This part joins a welding robot's cast base to its welded column; 100 are needed a year. Take the robot's upright axis as datum. Above, the base is held by four M16 screws on a 300 mm square and placed by two 12 mm dowels at (100, 155) and (-100, -155). The base is hollow within 150 mm of the axis. Below is the column's head, 240 mm square, with six M16 threads at x = -85, 0 and 85, y = ±85. The head is warped by welding and can't be machined, so a 2 mm gap over it is filled with resin once this part is level. Cables pass through a window in the head, x from -110 to 30 and y ±36. A hard stop of the arm brings a moment of 5 kN m.

The base needs a flat, level seat on a head that is neither. I make the plate separately, laser-cut from 25 mm S235 to 360 mm square, and never weld it, so its milled face stays true.

Milling takes 2 mm off the top except for a 140 mm island in the middle. Four 8 mm holes in the island bolt the plate to the mill, so the whole seat is faced, drilled, tapped and reamed in one holding. The island then stands in the base's hollow. The same holes later feed the resin.

Four M12 threads take set screws that level the plate over the head. Six 18 mm holes take the screws into the column, and the window matches the one below.

The base screws lie 65 mm outside the nearest column screws. At 5 kN m two of them pull 5,000 / (2 × 0.3) = 8.3 kN each. Across window and screw holes, the 23 mm plate then bends at 16,700 × 65 / (252 × 23² / 6) = 49 MPa.

CAD program (build123d, mm):

```python
"""Top plate."""

import math
from typing import NamedTuple
from build123d import *

Z = Vector(0, 0, 1)
SCREW_PITCH = {3: 0.5, 4: 0.7, 5: 0.8, 6: 1, 8: 1.25, 10: 1.5, 12: 1.75, 16: 2}
CLEARANCE = {3: 3.4, 4: 4.5, 5: 5.5, 6: 6.6, 8: 9, 10: 11, 12: 13.5, 16: 18}  # ISO 273 medium, but M16 is 0.5 mm wider
COUNTERBORE = {3: 6.5, 4: 8, 5: 10, 6: 11, 8: 15, 10: 18, 12: 20, 16: 26}  # DIN 974
CLINCH = {4: (5.4, 7.9), 5: (6.4, 8.7)}  # self-clinching nuts: shank, body
FRAME_DOWEL = (12, 40)  # ISO 2338


def spot(out, level, u, v):
    """The point (u, v) on the plane square to a main axis at that level: (y, z) for X, (x, z) for Y, (x, y) for Z."""
    return Vector(level, u, v) if abs(out.X) > 0.5 else Vector(u, level, v) if abs(out.Y) > 0.5 else Vector(u, v, level)


def grid(out, level, us, vs):
    return [spot(out, level, u, v) for u in us for v in vs]


def point(place, *p):
    return (place * Pos(Vector(*p))).position


def heading(place, *v):
    return (point(place, *v) - place.position).normalized()


def facing(at, out, x_dir=None):
    """The place at a point whose z looks along out."""
    return Location(Plane(at, x_dir=x_dir, z_dir=out))


class Holes(NamedTuple):
    """Like holes. out points out of the metal; sink is a counterbore (diameter, height) that rises above the spots."""
    spots: list
    out: Vector
    d: float
    depth: float
    pitch: float = 0
    blind: bool = False
    sink: tuple = ()
    reamed: bool = False
    countersink: float = 0


class Screws(NamedTuple):
    """Like screws. The spots lie under the heads; grip is what they clamp."""
    spots: list
    out: Vector
    size: int
    length: float
    grip: float
    standard: str = "ISO4762"

    def at(self, *places):
        return self._replace(spots=[point(p, s) for p in places for s in self.spots], out=heading(places[0], self.out))

    def clearance(self, sunk=0):
        return Holes(self.spots, self.out, CLEARANCE[self.size], self.grip, sink=(COUNTERBORE[self.size], sunk) if sunk else ())

    def tapped(self, through=0):
        pitch = SCREW_PITCH[self.size]
        depth = through or math.ceil(self.length - self.grip + 1.5 * pitch)
        return Holes([s - self.out * self.grip for s in self.spots], self.out, self.size, depth, pitch, blind=not through)

    def clinched(self, sheet):
        """The holes for their self-clinching nuts."""
        return Holes([s - self.out * self.grip for s in self.spots], self.out, CLINCH[self.size][0], sheet)


class Seat(NamedTuple):
    """A machined round recess, from the middle of its floor up along out."""
    floor: Vector
    out: Vector
    d: float
    height: float
    lead: float = 0


class Pocket(NamedTuple):
    """A milled flat or pocket, from its floor at level up along out; radius 0 faces the piece off."""
    out: Vector
    level: float
    us: tuple
    vs: tuple
    height: float
    radius: float = 0


class Keyseat(NamedTuple):
    """A round-ended slot; floor is the middle of its floor."""
    floor: Vector
    out: Vector
    width: float
    length: float
    height: float
    along: Vector = Z
    through: bool = False


TOP_PLATE_STOCK, ISLAND = 2, 140  # milled off its top, all round an island that the base covers
TOP_PLATE = (360, 25 - TOP_PLATE_STOCK)
CHOCK = 2
HEAD_Z = -TOP_PLATE[1] - CHOCK
COLUMN_WINDOW = ((-110, 30), (-36, 36), 16)  # lets the waist's harness hang into the column
TOP_PLATE_SCREWS = Screws(grid(Z, 0, (-85, 0, 85), (-85, 85)), Z, 16, 50, -HEAD_Z)  # their heads stand in the base's hollow
TOP_LEVELLERS = Screws(grid(Z, 0, (-102, 102), (-56, 56)), Z, 12, 25, 0, "ISO4026")
BASE_DOWELS = [Vector(100, 155, 0) * side for side in (-1, 1)]
BASE_FOOT = 20
BASE_SCREWS = Screws(grid(Z, BASE_FOOT, (-150, 150), (-150, 150)), Z, 16, 50, BASE_FOOT)


def across(size, middle=0):
    return middle - size / 2, middle + size / 2


def rounded(corners):
    """A face through corners (x, y) or (x, y, radius)."""
    face = Face(Wire.make_polygon([c[:2] for c in corners]))
    for x, y, *radius in corners:
        if radius and radius[0]:
            face = face.fillet_2d(radius[0], [face.vertices().sort_by_distance((x, y, 0))[0]])
    return face if face.normal_at().Z > 0 else -face


def oblong(us, vs, radius=0):
    return rounded([(us[0], vs[0], radius), (us[1], vs[0], radius), (us[1], vs[1], radius), (us[0], vs[1], radius)])


def teardrop(a, b):
    """The face inside a band round two circles (x, y, radius)."""
    ca, cb = Vector(a[:2]), Vector(b[:2])
    way = (cb - ca).normalized()
    left, right = (way.rotate(Axis.Z, side * math.degrees(math.acos((a[2] - b[2]) / (cb - ca).length))) for side in (1, -1))
    return Face(Wire([Edge.make_three_point_arc(ca + left * a[2], ca - way * a[2], ca + right * a[2]), Edge.make_line(ca + right * a[2], cb + right * b[2]),
                      Edge.make_three_point_arc(cb + right * b[2], cb + way * b[2], cb + left * b[2]), Edge.make_line(cb + left * b[2], ca + left * a[2])]))


def plate(face, start, end, mode=Mode.ADD):
    extrude(Pos(0, 0, start) * face, end - start, dir=Z, mode=mode)


def spun(outline):
    """The solid that an outline of (radius, z) or (radius, z, fillet) sweeps about z."""
    return Solid.revolve(Plane.XZ * rounded(outline), 360, Axis.Z)


def tap_drill(holes):
    return round(holes.d - holes.pitch + 0.01, 1)


def cutters(feature):
    """The solids that a machined feature takes away."""
    if isinstance(feature, Pocket):
        plane = Plane.YZ if feature.out.X else Plane.XZ if feature.out.Y else Plane.XY
        floor = Pos(spot(feature.out, feature.level, 0, 0)) * (plane * oblong(feature.us, feature.vs, feature.radius))
        return [Solid.extrude(floor, feature.out * feature.height)]
    if isinstance(feature, Keyseat):
        ends = [(x, 0, feature.width / 2) for x in across(feature.length - feature.width)]
        return [Solid.extrude(facing(feature.floor, feature.out, feature.along) * teardrop(*ends), feature.out * feature.height)]
    r = feature.d / 2
    if isinstance(feature, Seat):
        top, lead = feature.height, feature.lead
        mouth = [(r, top - lead), (r + lead, top)] if lead else [(r, top)]
        return [facing(feature.floor, feature.out) * spun([(0, 0), (r, 0), *mouth, (0, top)])]
    if feature.sink:
        line = [(0, feature.sink[1]), (feature.sink[0] / 2, feature.sink[1]), (feature.sink[0] / 2, 0), (r, 0)]
    elif feature.countersink:
        line = [(0, 0), (feature.countersink / 2, 0), (r, r - feature.countersink / 2)]
    else:
        line = [(0, 0), (r, 0)]
    line.append((r, -feature.depth))
    if feature.blind and feature.pitch:
        core, deep = tap_drill(feature) / 2, feature.depth + 2 * feature.pitch
        line += [(core, -feature.depth), (core, -deep), (0, -deep - 0.6 * core)]
    else:
        line.append((0, -feature.depth - 0.6 * r * feature.blind))
    tool = spun(line)
    return [facing(s, feature.out) * tool for s in feature.spots]


def machine(*features):
    add([solid for feature in features for solid in cutters(feature)], mode=Mode.SUBTRACT)


def dowel_holes(spots, out, depth, slip=False):
    """Reamed: tight in the lower piece, a slip fit in the upper."""
    return Holes(spots, out, FRAME_DOWEL[0] + 0.03 * slip, depth, reamed=True)


def windowed_square(size, radius, top, thick):
    plate(oblong(across(size), across(size), radius) - oblong(*COLUMN_WINDOW), top - thick, top)


TOP_PLATE_VENTS = Holes(grid(Z, TOP_PLATE_STOCK, (-55, 55), (-55, 55)), Z, 8, TOP_PLATE[1] + TOP_PLATE_STOCK)  # the epoxy is fed through them; they also bolt the plate to the mill
TOP_PLATE_CUTS = [BASE_SCREWS.tapped(TOP_PLATE[1]), dowel_holes(BASE_DOWELS, Z, TOP_PLATE[1]),
                  TOP_PLATE_SCREWS.clearance()._replace(depth=TOP_PLATE[1]), TOP_LEVELLERS.tapped(TOP_PLATE[1])]

with BuildPart() as top:
    windowed_square(TOP_PLATE[0], 12, 0, TOP_PLATE[1])
    plate(oblong(across(ISLAND), across(ISLAND)) - oblong(*COLUMN_WINDOW), 0, TOP_PLATE_STOCK)
    machine(TOP_PLATE_VENTS, *TOP_PLATE_CUTS)

result = top.part
```
